This part supports the belly of a thin plastic hull skin from a welded frame inside it.

Datum: the point midway between two M4 threads in the frame's front face, which are 50 mm apart and 9 mm deep.

- On the centreline the frame's face runs from 12 mm below the datum to 17 mm above it, where an opening for a sphere begins.
- The skin's inner face lies about 60 mm below the datum and curves in both directions, as in the hull data supplied.
- Frame and skin together can be up to 3 mm off in height, either way. The support is set when the skin is tried on.
- Other brackets begin 118 mm to each side. Nearer still, from 89 mm, a leaning post stands 5 mm proud of the frame's face on each side.
- Strips 24 mm wide back the skin's seam on the centreline. One ends 3.5 mm behind the frame's front face, and the next begins 14.5 mm ahead of it.
- Load: 50 N upward from a knock on the belly. The skin must not be marked or forced out of shape.
- Indoors, hidden. Three a year.

The lower edge has to follow a doubly curved hull, and only three are needed a year, so the pad is printed in nylon straight from the hull data.

It is a plate 8 mm thick and 120 mm wide, which spreads the load along the skin and stays well clear of the posts and brackets. It stands between the ends of the seam strips, 6.5 mm short of the one ahead. Its top is 10 mm above the screws, 7 mm short of the sphere's opening.

The height error is taken up twice. The screw holes are upright slots with 6 mm between their end centres, so the pad moves 3 mm up or down. The lower edge stops 3 mm short of the skin, and a bed of elastic adhesive fills that gap, so no hard edge prints through.

The worst knock lands at the pad's end, 60 mm from the middle. The nearer screw then bears 50 x (60 + 25) / 50 = 85 N, and at a friction of 0.15 it must clamp with 85 / 0.15 = 567 N. An M4 gives that at about 0.45 N m. A plain 9 mm washer rests on only 25 mm² beside the slot, at 23 MPa, under which nylon creeps. So each screw gets a large 12 mm washer, which rests on 70 mm², at 8 MPa.

The model, in CadQuery:

```python
"""Fore keel pad, drawn in its place in the hull: x is forward, y to port, z up. The brief's datum is at (392.5, 0, 228)."""

import math
import cadquery as cq

CLEAR = {1.6: 1.8, 3: 3.4, 4: 4.5, 6: 6.6, 8: 9}  # ISO 273
BED = 3
WALL = 3
LAP = 9  # each half's sections are centred this far past the seam, which gives the plug its draft
HULL_ROWS = [  # control sections of the round body: x, keel, crown, half width
    (-910, 424, 472, 24), (-855, 403, 493, 45), (-780, 371, 525, 77), (-680, 328, 568, 120), (-580, 285, 611, 163), (-480, 242, 654, 206),
    (-380, 210, 693, 243), (-280, 178, 721, 272), (-180, 160, 744, 283), (-80, 160, 744, 283), (40, 160, 744, 283), (160, 160, 744, 283),
    (270, 160, 744, 283)]
BOW_NET = [  # control points of chin and brow, keel to crown; the last row is the stem
    [(349, 0, 157), (348, 71, 166), (348, 131, 189), (348, 184, 223), (353, 228, 269), (358, 263, 326), (363, 283, 386), (362, 290, 443),
     (362, 287, 499), (367, 270, 565), (370, 233, 630), (373, 184, 680), (375, 130, 715), (378, 70, 738), (380, 0, 747)],
    [(415, 0, 165), (412, 69, 173), (405, 127, 194), (400, 178, 226), (405, 225, 272), (416, 262, 333), (426, 280, 396), (427, 283, 435),
     (429, 285, 472), (446, 271, 547), (462, 231, 624), (472, 179, 680), (481, 126, 715), (485, 68, 738), (489, 0, 747)],
    [(463, 0, 172), (458, 68, 181), (442, 123, 198), (431, 175, 227), (429, 222, 273), (433, 258, 336), (447, 276, 401), (457, 281, 437),
     (462, 280, 465), (504, 271, 531), (536, 231, 616), (554, 174, 680), (566, 120, 715), (575, 65, 737), (579, 0, 745)],
    [(485, 0, 179), (485, 63, 185), (471, 115, 200), (458, 170, 231), (450, 214, 280), (450, 249, 342), (466, 266, 408), (478, 270, 449),
     (489, 264, 465), (552, 267, 522), (604, 230, 605), (622, 168, 675), (633, 114, 710), (640, 59, 731), (641, 0, 738)],
    [(495, 0, 183), (498, 58, 192), (497, 101, 203), (482, 147, 246), (480, 180, 298), (486, 204, 356), (503, 218, 421), (519, 220, 466),
     (534, 218, 475), (614, 235, 537), (681, 215, 601), (686, 153, 667), (684, 104, 701), (685, 52, 720), (680, 0, 727)],
    [(499, 0, 187), (503, 48, 197), (514, 87, 213), (511, 108, 259), (524, 122, 313), (542, 129, 371), (565, 135, 434), (578, 138, 479),
     (590, 135, 491), (672, 161, 556), (740, 164, 608), (735, 123, 658), (723, 85, 688), (715, 45, 707), (707, 0, 716)],
    [(502, 0, 189), (508, 34, 200), (517, 70, 225), (534, 86, 266), (553, 86, 319), (577, 86, 376), (601, 86, 439), (620, 91, 489),
     (621, 91, 506), (698, 104, 563), (766, 107, 613), (763, 86, 651), (746, 60, 679), (732, 33, 697), (720, 0, 708)],
    [(503, 0, 191), (511, 18, 203), (520, 38, 230), (535, 55, 271), (556, 63, 324), (579, 66, 382), (603, 67, 443), (625, 71, 494),
     (628, 64, 507), (710, 57, 564), (780, 56, 615), (777, 45, 648), (759, 31, 674), (742, 17, 691), (726, 0, 704)],
    [(504, 0, 192), (512, 0, 204), (523, 0, 230), (540, 0, 271), (561, 0, 324), (584, 0, 381), (608, 0, 441), (627, 0, 490),
     (631, 0, 505), (714, 0, 564), (784, 0, 615), (782, 0, 647), (764, 0, 673), (744, 0, 689), (728, 0, 702)],
]
PLATE = 15
FRAME_X = (-392, -170, -35, 91, 385)
FRAME_FORE = [x + PLATE / 2 for x in FRAME_X]
KEEL_PAD_W = 120
KEEL_PAD_T = 8
KEEL_SCREW_Y = 25
KEEL_SLOT = 6
KEEL_SCREW_Z = {0: 297, 4: 228}  # by frame


def flipped(point, side=-1):
    return tuple(v * k for v, k in zip(point, (1, side, 1)))


GIRTH = len(BOW_NET[0]) - 1


def hull_net():
    step = math.pi / GIRTH
    full = 3 / (2 + math.cos(step))  # control points stand outside the circle that they give
    net = [[(x, full * (half + LAP) * math.sin(k * step), (keel + crown - full * (crown - keel) * math.cos(k * step)) / 2) for k in range(GIRTH + 1)]
           for x, keel, crown, half in HULL_ROWS] + BOW_NET
    net.append([flipped(p) for p in net[-2]])
    return [[flipped(row[1]), *row, flipped(row[-2])] for row in net]


HULL_NET = hull_net()


def net_point(along, around):
    """A point of the cubic B-spline surface over the net."""
    def weights(t, count):
        first = min(int(t), count - 4)
        u = t - first
        return list(enumerate(((1 - u) ** 3, 3 * u**3 - 6 * u**2 + 4, -3 * u**3 + 3 * u**2 + 3 * u + 1, u**3), first))

    shares = [(a * b / 36, HULL_NET[i][j]) for i, a in weights(along, len(HULL_NET)) for j, b in weights(around, GIRTH + 3)]
    x, y, z = (sum(share * point[k] for share, point in shares) for k in range(3))
    return cq.Vector(x, y - LAP, z)


def skin(depth):
    """The port side of the hull by the fore keel pad, so deep under its outer face."""
    rows = []
    for u in [12.4 + k / 20 for k in range(17)]:
        row = []
        for v in [k / 20 for k in range(31)]:
            normal = (net_point(u, v + 0.01) - net_point(u, v - 0.01)).cross(net_point(u + 0.01, v) - net_point(u - 0.01, v))
            row.append(net_point(u, v) - normal.normalized() * depth)
        rows.append(row)
    return cq.Face.makeSplineApprox(rows, tol=1e-3, minDeg=3, maxDeg=8)


def keel_pad_half(frame):
    """The port half of the pad, before it is trimmed to the hull."""
    x, z = FRAME_FORE[frame], KEEL_SCREW_Z[frame]
    return (
        cq.Workplane("YZ", origin=(x, 0, 0))
        .moveTo(KEEL_PAD_W / 4, (z + 10) / 2)
        .rect(KEEL_PAD_W / 2, z + 10)
        .moveTo(KEEL_SCREW_Y, z)
        .slot2D(KEEL_SLOT + CLEAR[4], CLEAR[4], 90)
        .extrude(KEEL_PAD_T)
    )


depth = WALL + BED

# the piece above the skin is the one inside the hull
half = keel_pad_half(4).split(skin(depth)).solids(">Z")
port = cq.Workplane(obj=half.val())

result = port.union(port.mirror("XZ"))
```
